- Back half of a panel light's housing. Datum: panel centre, heights from the front face.
- Front frame: 350 x 240 mm, joint at 6 mm, with a lip 1.2 mm high and 12 screws of 2.2 mm at x ±171.2, y ±38.4 and ±99.5, and at x ±58, y ±116.2. The rim may be 17 mm thick.
- Inside: 12 foam pads, 3 mm thick, start at 7.35 mm and need 25 to 40% squeeze. A 144 x 50 mm control board has its rear face at 14 mm; two encoders on it have bodies to 20.5 mm and 7 mm necks to 25.5 mm, at x ±50, y 54. Four 2.9 mm screws hold the board at x ±66, y 35 and 73.
- In the rear wall: a 38 x 12 mm display behind a window at x 0, y 56; a 19 x 12.7 mm rocker switch, long side upright, at x -68, y -35; a DC jack with an 8 mm thread at x 62, y -50.
- Outside: two battery packs, 38.4 x 70.8 mm, 3 N each, slide onto contact pins 31.4 mm apart and must lock.
- Tilt mount: a 44 mm wide plate with M3 screws at x ±17.5, y -104 and -82, bringing 2.8 N·m.
- About 22 W of heat, 18 W of it from the LEDs, must leave without a fan.
- 20,000 a year.

One ABS moulding with 2 mm walls does all these jobs, which saves a chassis and separate battery plates.

The rim is 15 mm thick, leaving the floor at 13 mm, far too low for the encoders. Only the middle therefore rises, as a 190 x 160 mm pod to 27 mm.

Ribs end at 9.5 mm, so each foam pad is squeezed to 2.15 mm, or 28%. Rows of slots about 2 mm wide run over the rounded edge and open along the mould's pull, so they need no slides.

Each bay is 39 mm wide, with rails, four lugs and a 3 mm end wall for the pins. Windows under the lugs let the mould form them straight. A tongue 15 mm wide, cut free on three sides, springs up 2 mm behind the pack; its raised button lies clear of the pack for the thumb.

Brass inserts take the mount's screws. Two 3 mm gussets, 24.5 mm either side of the middle, lead its moment into the pod. One slide forms the four pin holes.

The model, in FreeCAD:

```python
"""Rear shell."""

import FreeCAD as App
import Part
from FreeCAD import Vector
import math

width, height, depth, corner, wall = 350, 240, 15, 7.5, 2
seam = 6
lip_h = 1.2
lip_t = 0.95
rebate_h = 1.3
back_r = 5.5
back_slope = 16
vent_w, vent_l, vent_floor, vent_pitch = 2, 9, 10.7, 4.3
side_vents = [(7.3, 7), (43.7, 6), (80.2, 4), (107, 1)]  # first vent and count of each group
long_vents = [(27, 7), (63.4, 10), (117, 10)]
screw_inset, screw_seat, boss_w, side_screws = 3.8, 10.3, 4.6, (38.4, 99.5)
long_screw = 58
foam_w = 15
foam_x = 152
foam_ys = (30, 82)
edge_foam = (65, 94)
rib_z = 9.5
pod_w, pod_h, pod_y, pod_z, pod_slope = 190, 160, 8, 27, 10
board_y = 54
board_z = 14
board_hole = (66, 19)
encoder_x, display_y, switch_at, jack_at = 50, 56, (-68, -35), (62, -50)
bay_x, bay_w, bay_l, bay_end, rail_h, block_l, block_h = 24, 39, 71.3, -54, 5, 14, 8
lug_l, lug_w, lug_z, lug_ys = 6, 1.5, 2.3, (17, 52)
catch_w, catch_t, catch_root, catch_ramp, catch_h, catch_slot = 15, 3, 32, 6, 2, 1.2
button_from, button_l, button_h = 13, 12, 5.5  # beyond the 7 that a pack slides; about 7 N frees it
contact_hole = 2.26
contact_pitch = 31.4
contact_z = 3.5
end_wall = 3
collar_d = 4
collar_h = 1
pivot_drop = 22
plate_w = 44
mount_x = 17.5
mount_ys = (38, 60)
gusset_x, gusset_t, gusset_from, gusset_to = 24.5, 3, -113, -25  # they lead the mount's moment into the pod


def both(points):
    """The points with their mirror images about both axes."""
    return sorted({(i * x, j * y) for x, y in points for i in (-1, 1) for j in (-1, 1)})


case_screws = both([(width / 2 - screw_inset, y) for y in side_screws] + [(long_screw, height / 2 - screw_inset)])
board_screws = [(x, board_y + y) for x, y in both([board_hole])]
mount_screws = [(x, y) for x in (-mount_x, mount_x) for y in mount_ys]
inserts = [(x, y - height / 2 - pivot_drop) for x, y in mount_screws]
encoders = [(x, board_y) for x in (-encoder_x, encoder_x)]
bays = (-bay_x, bay_x)
contacts = [x + s * contact_pitch / 2 for x in bays for s in (-1, 1)]
bay_lugs = [(x + s * (bay_w - lug_w) / 2, bay_end + y) for x in bays for s in (-1, 1) for y in lug_ys]
catch_y, catch_end = bay_end + bay_l, bay_end + bay_l + button_from + button_l
buttons = [(x, catch_end - button_l / 2) for x in bays]
foam_pads = both([*((foam_x, y) for y in foam_ys), edge_foam])


def outline(w, h, r, z):
    """A centred rectangle at height z, with corners of radius r."""
    x, y = w / 2 - r, h / 2 - r
    if not r:
        return Part.makePolygon([Vector(x, y, z), Vector(-x, y, z), Vector(-x, -y, z), Vector(x, -y, z), Vector(x, y, z)])
    arcs = [
        Part.makeCircle(r, Vector(i * x, j * y, z), Vector(0, 0, 1), a, a + 90)
        for i, j, a in ((1, 1, 0), (-1, 1, 90), (-1, -1, 180), (1, -1, 270))
    ]
    lines = [
        Part.makeLine(a.valueAt(a.LastParameter), b.valueAt(b.FirstParameter))
        for a, b in zip(arcs, arcs[1:] + arcs[:1])
    ]
    return Part.Wire([edge for pair in zip(arcs, lines) for edge in pair])


def pad(w, h, z0, z1, r=0, at=((0, 0),), draft=1):
    """Drafted blocks with corners of radius r, which narrow from z0 toward z1; round posts if h is None."""
    length = abs(z1 - z0)
    inset = length * math.tan(math.radians(draft))
    if h is None:
        block = Part.makeCone(w / 2, w / 2 - inset, length) if draft else Part.makeCylinder(w / 2, length)
    elif draft:
        top = outline(w - 2 * inset, h - 2 * inset, r - inset if r else 0, length)
        block = Part.makeLoft([outline(w, h, r, 0), top], True, True)
    else:
        block = Part.Face(outline(w, h, r, 0)).extrude(Vector(0, 0, length))
    if z1 < z0:
        block.rotate(Vector(0, 0, 0), Vector(0, 1, 0), 180)
    return [block.translated(Vector(x, y, z0)) for x, y in at]


def profile(points, x, w):
    """A (y, z) outline, extruded to the width w about x."""
    corners = [Vector(x - w / 2, y, z) for y, z in points]
    return Part.Face(Part.makePolygon(corners + corners[:1])).extrude(Vector(w, 0, 0))


def rounded(shape, z, r):
    """The shape with a fillet on its edges at height z."""
    return shape.makeFillet(r, [e for e in shape.Edges if all(abs(v.Z - z) < 0.001 for v in e.Vertexes)])


def shell_room():
    """The inside of the rear shell, with its bosses and ribs"""
    floor, roof, arm_from = depth - wall, pod_z - wall, catch_y - catch_root - 8
    room = pad(width - 2 * wall, height - 2 * wall, seam + rebate_h, floor, corner - wall, draft=back_slope)[0]
    room = rounded(room, floor, 3)
    room = room.fuse(pad(pod_w - 2 * wall, pod_h - 2 * wall, floor, roof, 8, [(0, pod_y)], pod_slope))
    room = rounded(room, roof, 1)
    return (
        room.fuse(pad(width - 2 * lip_t, height - 2 * lip_t, seam, seam + rebate_h, corner - lip_t))
        .fuse(pad(bay_w, block_l - end_wall - wall, roof, pod_z + block_h - wall, 0.5, [(x, bay_end - (block_l + end_wall - wall) / 2) for x in bays], 0.5))
        .fuse(pad(lug_w + 0.3, lug_l + 0.3, roof, pod_z + lug_z, at=bay_lugs, draft=0.5))  # windows under the lugs
        .cut(pad(boss_w, boss_w, screw_seat, seam + lip_h, 0.5, case_screws, 0.5))
        .cut(pad(7.1, None, floor, rib_z - 0.1, at=case_screws))
        .cut(pad(8.2, None, floor, rib_z - 0.1, at=inserts))
        .cut(pad(wall, height / 2 + gusset_to - 2, pod_z + block_h - wall, rib_z, at=[(x, (gusset_to - height / 2) / 2 + 1) for x in (-gusset_x, gusset_x)], draft=0.5))
        .cut(pad(2 * gusset_x, 1.5, floor, rib_z, at=[(0, y) for _, y in inserts[:2]]))
        .cut(pad(1.2, foam_w - 1, floor, rib_z, at=[(x + k, y) for x, y in foam_pads for k in (-3, 3)]))  # these press on the foam
        .cut(pad(catch_w, catch_end - arm_from, roof, pod_z - catch_t, at=[(x, (arm_from + catch_end) / 2) for x in bays], draft=0))  # stiffens the catches
        .fuse(pad(catch_w - 2 * wall, button_l - 2 * wall, pod_z - catch_t, pod_z + button_h - wall, 0.5, buttons))
        .cut(pad(6.2, None, roof, board_z, at=board_screws, draft=0.5))
        .fuse(pad(2.3, None, board_z, roof, at=board_screws, draft=0))
        .removeSplitter()
    )


def row(groups):
    """The positions of the vents in a row."""
    return [first + k * vent_pitch for first, count in groups for k in range(count)]


pod_foot = pod_y - pod_h / 2
gusset_side = profile(
    [(gusset_from, depth - 1), (gusset_from, depth + 3), (pod_foot + 4, pod_z - 0.5), (pod_foot + 4, depth - 1)],
    0,
    2 * plate_w,
)
gussets = [
    gusset_side.common(block)
    for block in pad(gusset_t, height, depth - 1, pod_z, at=[(x, 0) for x in (-gusset_x, gusset_x)])
]
p = pad(width, height, seam, seam + rebate_h, corner, draft=0)[0]
p = p.fuse(pad(width, height, seam + rebate_h, depth, corner, draft=back_slope))
p = rounded(p, depth, back_r)
p = p.fuse(pad(pod_w, pod_h, depth - wall, pod_z, 10, [(0, pod_y)], pod_slope))
p = rounded(p, pod_z, 3)
p = p.fuse(gussets)

# Battery bays: end blocks, rails, lugs, and sprung catches with their buttons
p = (
    p.fuse(pad(bay_w + 2 * wall + 1, block_l, pod_z - 0.5, pod_z + block_h, 1, [(x, bay_end - block_l / 2) for x in bays]))
    .fuse(pad(wall, bay_l, pod_z, pod_z + rail_h, at=[(x + s * (bay_w + wall) / 2, bay_end + bay_l / 2 - 1) for x in bays for s in (-1, 1)]))
    .fuse(pad(lug_w + 0.2, lug_l, pod_z + lug_z, pod_z + lug_z + 1.5, at=bay_lugs, draft=0))
)
for x in bays:
    p = p.fuse(
        profile(
            [(catch_y, pod_z), (catch_y + catch_ramp, pod_z), (catch_y + 1.5, pod_z + catch_h), (catch_y, pod_z + catch_h)],
            x,
            catch_w,
        )
    )
p = p.fuse(pad(catch_w, button_l, pod_z, pod_z + button_h, 2, buttons))
p = rounded(p, pod_z + button_h, 1)
p = p.cut(shell_room())
catch_l = catch_end - catch_y + catch_root
for x in bays:
    start = Vector(x, catch_y - catch_root, pod_z - wall)
    catch = Part.makeBox(catch_w, catch_l, wall, start - Vector(catch_w / 2, 0, 0))
    slot = Part.makeBox(catch_w + 2 * catch_slot, catch_l + catch_slot, wall, start - Vector(catch_w / 2 + catch_slot, 0, 0))
    p = p.cut(slot.cut(catch))

# Openings for encoders, display, switch and jack
p = (
    p.cut(pad(2 * 3.7, None, pod_z, pod_z - wall, at=encoders, draft=0))
    .cut(pad(12.9, 19.2, pod_z, pod_z - wall, at=[switch_at], draft=0))
    .cut(pad(2 * 4.1, None, pod_z, pod_z - wall, at=[jack_at], draft=0))
    .cut(pad(26, 8, pod_z, pod_z - wall, 1, [(0, display_y)], draft=0))
)
for x in contacts:
    start = Vector(x, bay_end, pod_z + contact_z)
    p = p.cut(Part.makeCylinder(contact_hole / 2, end_wall + 1, start, Vector(0, -1, 0)))
    p = p.cut(Part.makeCylinder((collar_d + 0.1) / 2, collar_h, start, Vector(0, -1, 0)))
p = (
    p.cut(pad(4.7, None, depth, screw_seat, at=case_screws))
    .cut(pad(2.5, None, screw_seat, seam + lip_h, at=case_screws, draft=0))
    .cut(pad(3.95, None, depth, rib_z - 0.1, at=inserts, draft=0))
    # Vents over the rounded edge
    .cut(pad(vent_l + 1, vent_w + 0.2, depth, vent_floor, 0.9, both([((width - vent_l + 1) / 2, y) for y in row(side_vents)])))
    .cut(pad(vent_w + 0.2, vent_l + 1, depth, vent_floor, 0.9, both([(x, (height - vent_l + 1) / 2) for x in row(long_vents)])))
)

result = p.removeSplitter()
Part.show(result)
```
